Design the cover for the base of a wheeled therapy cart. Yearly need: 300.

Datum: floor level and the centre of the chassis plate, which is 576 mm wide, 670 long, and lies 87 to 107 mm up. A 2 mm steel skirt closes its edge all round, 62 to 111 mm up but only from 80 mm at the castors, and may show. The cover hides the plate and rises to the column. The castor wheels, 75 mm high, swing out under the cover's edge. The column starts 330 mm up and is 208 wide by 172 deep there, centred 57 mm behind the datum.

The welded frame stands first. Its head is 197 mm wide, and spacers on its back reach 140 mm behind the datum: the cover must come down over it in one piece. Two 12 mm hexagon rods, 121 mm up and 260 mm to each side, leave at the back. The foot pedals on them begin 365 mm behind the datum.

A separate step plate, 148 × 68 mm with 8 mm corners, lies flush in the front slope, centred 270 mm ahead. Blocks below carry the cover and all foot loads. It is wiped daily and gets kicked.

This is a large, light skin with no load of its own, since blocks below take the feet. I form it from ABS sheet over a raised tool, with a 3 mm wall, and paint it. One piece has no seams of its own to catch dirt.

Forming asks for walls that lean inward all the way up. The foot, 610 × 710 mm, therefore sweeps in steadily to the column's 208 × 172 mm. Its rear edge stays 12 mm ahead of the pedals. The lower edge, 78 mm up, clears the castor wheels by 3 mm. The top opening is about 202 mm wide inside, so the 197 mm frame head passes. At the back the opening reaches no further than the spacers, so the cover is held 4 mm back while it passes them.

The rest is routed. The step opening is 150 × 70 mm, 1 mm clear of its plate all round. The rod slots are 20 mm wide and open at the bottom edge, so the cover can be lowered over rods already in place, and they leave about 3 mm round the rods' corners. The front edge has a shallow arch, 350 mm wide and 40 high. It rises past the chassis plate, whose edge is hidden there by the skirt.

The model, in build123d:

```python
"""Plinth. The floor is z = 0 and the front faces -Y; the chassis plate's centre lies at y = -45."""

import math
from functools import cache
from build123d import *

AROUND, BETWEEN = 48, 4  # points round a section, sections from row to row
COLUMN_ROWS = (
    (-74, 330, 98, 330, 0, 104, 22, 2.3), (-65, 390, 93, 390, 0, 98, 20, 2.3), (-62, 460, 92, 460, 0, 95, 19, 2.3),
    (-62, 595, 92, 595, 0, 95, 19, 2.3), (-62, 730, 92, 730, 0, 95, 19, 2.3), (-65, 810, 92, 840, 0, 102, 22, 2.3),
    (-76, 875, 93, 940, 0, 112, 30, 2.3), (-89, 920, 93, 1015, 0, 119, 37, 2.3), (-93, 946, 86, 1062, 0, 119, 26, 2.3),
    (-86, 965, 70, 1080, 0, 105, 12, 2.2), (-72, 980, 51, 1083, 0, 80, 0, 2))
PLINTH_ROWS = (
    (-402, 78, 308, 78, 0, 305, 0, 7), (-399, 112, 304, 150, 0, 302, 0, 7), (-391, 140, 296, 205, 0, 295, 0, 6.5),
    (-364, 160, 270, 238, 0, 270, 10, 5), (-290, 182, 208, 258, 0, 208, 20, 3.6), (-185, 216, 138, 278, 0, 146, 20, 2.8),
    (-105, 270, 107, 303, 0, 114, 22, 2.4), COLUMN_ROWS[0])
SHELL_T = 3
ARCH_W, ARCH_H = 350, 40
STEP_PLATE, STEP_R, STEP_Y = (150, 70), 9, -315
CHASSIS_Y = -45
CHASSIS_T = 20
TRACK, WHEELBASE = 520, 570
ROD_OUT, ROD_SLOT = 108, 20  # a lock rod's end behind the rear castor, and its way through the plinth
CASTOR_H = 87
ROD_H = 34
DOWN = (Align.CENTER, Align.CENTER, Align.MAX)
HALF_TURN = Rot(0, 0, 180)
WORLD = Location()
ALONG_Y = Rot(-90, 0, 0)


def rod(at, d, z0, z1):
    return Solid.make_cylinder(d / 2, z1 - z0, Plane((0, 0, z0))).moved(at)


@cache
def sections(rows):
    """Points round each section; between the rows the sizes are eased, and never overshoot."""
    rates = [[v - u for u, v in zip(a, b)] for a, b in zip(rows, rows[1:])]
    slopes = [rates[0], *([2 * p * q / (p + q) if p * q > 0 else 0 for p, q in zip(a, b)] for a, b in zip(rates, rates[1:])), rates[-1]]
    eased = [[a + (b - a) * t * t * (3 - 2 * t) + (p * (1 - t) - q * t) * t * (1 - t) for a, b, p, q in zip(rows[k], rows[k + 1], slopes[k], slopes[k + 1])]
             for k in range(len(rates)) for t in (i / BETWEEN for i in range(BETWEEN))] + [rows[-1]]
    grid = []
    for y0, z0, y1, z1, x, half, shift, full in eased:
        middle, inward = Vector(x, (y0 + y1) / 2, (z0 + z1) / 2), Vector(0, (y0 - y1) / 2, (z0 - z1) / 2)
        grid.append([])
        for k in range(AROUND):
            c, s = math.cos(k * math.tau / AROUND), math.sin(k * math.tau / AROUND)
            r = (abs(c) ** full + abs(s) ** full) ** (-1 / full)
            grid[-1].append(middle + inward * (r * c - shift / inward.length * (1 - (r * c) ** 2)) + Vector(half * r * s, 0, 0))
    return grid


def outward(grid, i, k):
    row = grid[i]
    normal = (row[(k + 1) % len(row)] - row[k - 1]).cross(grid[min(i + 1, len(grid) - 1)][k] - grid[max(i - 1, 0)][k]).normalized()
    return normal if normal.dot(row[k] - row[k - len(row) // 2]) > 0 else -normal


@cache
def flowing(rows, wall=0):
    """A smooth body lofted through the rows; with a wall, the room inside it. Both end in the planes of the first and last row."""
    grid = sections(rows)
    ways = [[outward(grid, i, k) for k in range(AROUND)] for i in range(len(grid))]
    for end, inward in ((0, 1), (-1, -1)):
        axis = (grid[end][0] - grid[end][AROUND // 2]).cross(Vector(1, 0, 0)).normalized()
        for k, way in enumerate(ways[end]):
            flat = way - axis * way.dot(axis)
            for i in range(2 * BETWEEN):
                ways[end + inward * i][k] += (flat / max(flat.dot(flat), 0.3) - way) * (1 - i / (2 * BETWEEN)) ** 2
    points = [[p - way * wall for p, way in zip(*pair)] for pair in zip(grid, ways)]
    side = Face.make_surface_from_array_of_points([row + row[:1] for row in points], tol=0.03, min_deg=3, max_deg=3)
    return Solid(Shell([side, *(Face(Wire([e])) for e in side.edges() if (e @ 0 - e @ 1).length < 1e-5)])).fix()


CHASSIS_TOP = CASTOR_H + CHASSIS_T
CASTORS = [Pos(0, CHASSIS_Y + end * WHEELBASE / 2, CASTOR_H) * side * Pos(TRACK / 2, 0) for side in (HALF_TURN, WORLD) for end in (-1, 1)]  # x outward
CAM = Pos(0, 0, ROD_H) * ALONG_Y
RODS = [Pos(at.position) * CAM for at in CASTORS[1::2]]


def facing_back(x, y, z):
    return Pos(x, y, z) * ALONG_Y


PLINTH_FRONT, PLINTH_Z = PLINTH_ROWS[0][:2]
ARCH_R = (ARCH_W ** 2 / 4 + ARCH_H ** 2) / (2 * ARCH_H)


def plinth_body(wall=0):
    return flowing(PLINTH_ROWS, wall)


def step_prism(grow):
    with BuildPart() as prism:
        with BuildSketch(Plane((0, STEP_Y, CHASSIS_TOP))):
            RectangleRounded(STEP_PLATE[0] + 2 * grow, STEP_PLATE[1] + 2 * grow, STEP_R + grow)
        extrude(amount=120)
    return prism.part.solid()


@cache
def make_plinth():
    with BuildPart() as plinth:
        add(plinth_body())
        add(plinth_body(SHELL_T), mode=Mode.SUBTRACT)
        add(rod(facing_back(0, PLINTH_FRONT, PLINTH_Z + ARCH_H - ARCH_R), 2 * ARCH_R, -10, 60), mode=Mode.SUBTRACT)
        add(step_prism(0), mode=Mode.SUBTRACT)
        with Locations(*[at.position + Vector(0, ROD_OUT / 2, ROD_SLOT / 2) for at in RODS]):
            Box(ROD_SLOT, ROD_OUT, 2 * ROD_H, align=DOWN, mode=Mode.SUBTRACT)
    return plinth.part


result = make_plinth()
```
